Staff free a stopped robot's brakes by pulling a knob at the back of its waist. The pull control needs a mount that doesn't give.

- Datum: top face of the steel waist plate, on the robot's axis; y points to the rear.
- Plate: M4 threads at x ±22, y 136.
- Control: M12 barrel pointing rearwards, axis at x 0, height 16. Its 16 mm collar seats at y 149, and a 3 mm nut, 15 across flats, holds it from inside.
- Load: about 35 N along the barrel, 100 N when someone yanks it.
- A belt cover closes over it at height 31.
- Indoor use, 120 a year.

The knob's pull tries to fold the mount rearwards. A plain angle does the job: a foot under two screws and an upright for the barrel, laser cut from 2 mm S235, bent once and zinc plated.

It is 60 mm wide. A 100 N yank, 16 mm up, makes 1,600 N mm at the bend. The section there is 60 x 4 / 6 = 40 mm³, so the stress is 40 MPa and the upright springs back.

The upright's rear face is at y 149, where the collar seats, and its hole is 12.3 mm for the M12 thread. It ends at height 29, under the belt cover. The bend's inside radius is 2 mm, which leaves the nut's corners about 3 mm clear above it and keeps the M4 heads on flat metal.

The part in build123d (millimetres):

```python
"""Release bracket. z counts from the floor: the waist plate's top face, the datum, lies at z 761."""

import math
from functools import cache
from build123d import *

WAIST_Z = 758
WAIST_T = 3
WAIST_TOP = WAIST_Z + WAIST_T
WAIST_RING = 128
RELEASE_Y, RELEASE_Z, RELEASE_W, RELEASE_T, RELEASE_SCREWS = 149, 777, 60, 2, [(-22, 136), (22, 136)]  # the brake release, at the back of the belt
RELEASE_THREAD = 12
REARWARD = Rot(-90, 0, 0)
HIGH = (Align.CENTER, Align.CENTER, Align.MAX)
CLEAR = {3: 3.4, 4: 4.5, 5: 5.5, 6: 6.6, 8: 9}
BEND_R = {6: 8, 8: 18}  # inside radius in thick plate; in sheet it is one thickness
_back, _sole = RELEASE_Y - RELEASE_T / 2, WAIST_TOP + RELEASE_T / 2
RELEASE_FOLD = (Plane.YZ, [(WAIST_RING, _sole), (_back, _sole), (_back, RELEASE_Z + 13)], RELEASE_T)


def bore(places, d, depth, both=False, mode=Mode.SUBTRACT):
    """Holes (or bosses) that go down each place's z axis."""
    with Locations(*places):
        Cylinder(d / 2, depth * (2 if both else 1), align=Align.CENTER if both else HIGH, mode=mode)


def on_level(points, z, turn=Rot()):
    return [Pos(x, y, z) * turn for x, y in points]


def bent_profile(fold, grow=0):
    """The section of a bent sheet: one thickness throughout, round in the bends. grow: room on each side."""
    plane, line, t = fold
    radius, t = BEND_R.get(t, t) - grow, t + 2 * grow
    points = [Vector(*p) for p in line]
    ways = [(b - a).normalized() for a, b in zip(points, points[1:])]
    left = [Vector(-w.Y, w.X) for w in ways]
    mitres = [left[0], *((a + b) / (1 + a.dot(b)) for a, b in zip(left, left[1:])), left[-1]]
    with BuildSketch(plane) as sketch:
        Polygon(*(p - m * t / 2 for p, m in zip(points, mitres)), *[p + m * t / 2 for p, m in zip(points, mitres)][::-1], align=None)
        for p, m, a, b in zip(points[1:], mitres[1:], ways, ways[1:]):
            inward = m * math.copysign(t / 2, a.cross(b).Z)
            fillet(sketch.vertices().sort_by_distance(p + inward)[0], radius)
            fillet(sketch.vertices().sort_by_distance(p - inward)[0], radius + t)
    return sketch.sketch


RELEASE = Pos(0, RELEASE_Y, RELEASE_Z) * REARWARD


@cache
def make_release_bracket():
    with BuildPart() as part:
        extrude(bent_profile(RELEASE_FOLD), RELEASE_W / 2, both=True)
        bore(on_level(RELEASE_SCREWS, WAIST_TOP + RELEASE_T), CLEAR[4], RELEASE_T)
        bore([RELEASE], RELEASE_THREAD + 0.3, RELEASE_T)
    return part.part


result = make_release_bracket()
```
